- Housing round the encoder at the back of a 16 mm motor; also where the cable enters.
- Datum: the motor's rear face, which it butts against; distances run rearward.
- Motor spigot: 14.45 diameter, 1.7 long.
- Circuit board: 14.4 diameter, from 4.1 to 4.9. Four wires lie side by side on its rear face, 1.1 thick and 4.9 wide together, and leave toward the underside.
- Two motor wires, 1.1 thick, leave separately ahead of the board, 33° either side of the underside.
- Encoder magnet: 10 diameter, ends at 8.6.
- Lid: 15.1 diameter, 0.8 thick, closes the rear.
- Must not exceed the motor's 16 diameter.
- Handling loads only; resin seals the wires. 500 a year.

A 14.4 mm board inside a 16 mm outline leaves little wall: a 14.6 mm bore gives 0.7 mm. In aluminium that is stiff enough to handle, and at 500 a year it is simply turned from bar, milled for the openings and anodised.

The length is 10 mm, which leaves 0.6 mm between magnet and lid. The lid drops into a 15.2 mm seat, 0.8 mm deep, and lies flush.

The four encoder wires can't be threaded through a hole once they are soldered to the board. They get a notch that is open at the rear rim, 5.2 mm wide and 5.2 mm long, so the board slides in with its wires attached.

The motor wires are fed through first, so plain 2.8 mm holes do, 3.1 mm from the front and 33° either side of the notch. Their size leaves room for resin round each wire.

The model, in build123d:

```python
"""Encoder sleeve. z = 0 is the end that butts against the motor; the rear lies toward -z and the underside toward -x."""

import math
from build123d import *

DRIVE_D = 16
EDGE = 0.15  # chamfer on the bore's front edge
HOOD_L = 10
HOOD_BORE = 14.6
LID_D, LID_T = 15.2, 0.8
WIRE_HOLE_D, WIRE_HOLE_AT, WIRE_HOLE_ANGLE = 2.8, 3.1, 33  # either side of the notch
NOTCH_W, NOTCH_L, NOTCH_R = 5.2, 5.2, 0.8


def polar(radius, degrees):
    return Vector(radius * math.cos(math.radians(degrees)), radius * math.sin(math.radians(degrees)))


def contour(corners):
    """The (diameter, z) points of a turned outline. A third number chamfers that corner."""
    points = []
    for k, (d, z, *size) in enumerate(corners):
        if not size:
            points.append((d, z))
            continue
        for next_d, next_z, *_ in (corners[k - 1], corners[(k + 1) % len(corners)]):
            run = math.hypot((next_d - d) / 2, next_z - z)
            points.append((d + (next_d - d) * size[0] / run, z + (next_z - z) * size[0] / run))
    return points


def half_section(*corners):
    """The face that is revolved about z."""
    return Face(Wire.make_polygon([(d / 2, 0, z) for d, z in contour(corners)]))


NOTCH_PLANE = Plane((0, 0, -HOOD_L), x_dir=(0, 0, 1), z_dir=(-1, 0, 0))
HOOD_SECTION = [(HOOD_BORE, 0, EDGE), (DRIVE_D, 0, 0.1), (DRIVE_D, -HOOD_L, 0.1), (LID_D, -HOOD_L), (LID_D, LID_T - HOOD_L), (HOOD_BORE, LID_T - HOOD_L)]

with BuildPart() as sleeve:
    revolve(half_section(*HOOD_SECTION), Axis.Z)
    for side in (1, -1):
        with BuildSketch(Plane((0, 0, -WIRE_HOLE_AT), z_dir=polar(1, 180 + side * WIRE_HOLE_ANGLE))):
            Circle(WIRE_HOLE_D / 2)
        extrude(amount=DRIVE_D, mode=Mode.SUBTRACT)
    with BuildSketch(NOTCH_PLANE):
        RectangleRounded(2 * NOTCH_L, NOTCH_W, NOTCH_R)
    extrude(amount=DRIVE_D, mode=Mode.SUBTRACT)

result = sleeve.part
```
